Two of these parts close into the magnetic ring of a 50 Hz voltage transformer of accuracy class 0.2, entering a finished coil from its two ends; 6,000 are needed a year. The coil's axis lies lengthwise and is the datum: its bore is 69 mm across and 116 mm long, with a wedge 6 mm thick and 16.5 mm wide on each side of the limb inside it, its live outside is 133 mm across and needs 12 mm of resin plus a 1.5 mm cushion before the ring, and a flat seat 30 mm wide and 104 mm long carries the ring 120 mm below the axis. A 16 mm steel band pulls the halves together, each turn of the coil carries 0.556 V and at times 20% more, and all of it is cast into an epoxy block 222 mm long.

Class 0.2 allows little magnetising current, so the flux should follow the steel's grain all the way round. I wind grain-oriented strip on a mandrel, anneal and bond it, then cut the ring at mid-length so that it can enter a finished coil. The cut faces are ground, because any gap there raises the magnetising current.

The section is 55 x 40 mm. The wedges set the 55 mm, and the 68 mm diagonal just passes the bore. With about 21.1 cm² of iron the flux density is 0.556 / (4.44 x 50 x 0.00211) = 1.19 T, or 1.42 T at 20% more voltage. A 48 mm square would hold slightly more iron but reach 80 + 48 = 128 mm below the axis, past the seat.

The window is 60 mm high: 66.5 + 12 + 1.5 = 80 mm from the axis, less half the upper limb. Each half has 62 mm of its length, which leaves 4 mm beyond the coil's end. The strip bends round 4 mm inside corners, and the build makes that 44 mm outside.

The part in CadQuery (millimetres):

```python
"""Core half. The origin is the middle of the ring's window, in the plane of the cut; the coil's axis runs along Y at Z = 50."""

import cadquery as cq

STRIP_W = 55
BUILD = 40
WINDOW_L = 124
WINDOW_H = 60
WINDOW_R = 4


def core_outline(grow):
    """The core's window, larger by grow all round."""
    return (
        cq.Sketch()
        .rect(WINDOW_L + 2 * grow, WINDOW_H + 2 * grow)
        .vertices()
        .fillet(WINDOW_R + grow)
        .reset()
    )


core = cq.Workplane("YZ").placeSketch(core_outline(BUILD)).extrude(STRIP_W / 2, both=True)
window = cq.Workplane("YZ").placeSketch(core_outline(0)).extrude(STRIP_W, both=True)
keep = cq.Workplane("XY").box(
    2 * STRIP_W,
    WINDOW_L + 2 * BUILD,
    2 * (WINDOW_H + 2 * BUILD),
    centered=(True, False, True),
)

result = core.cut(window).intersect(keep)
```
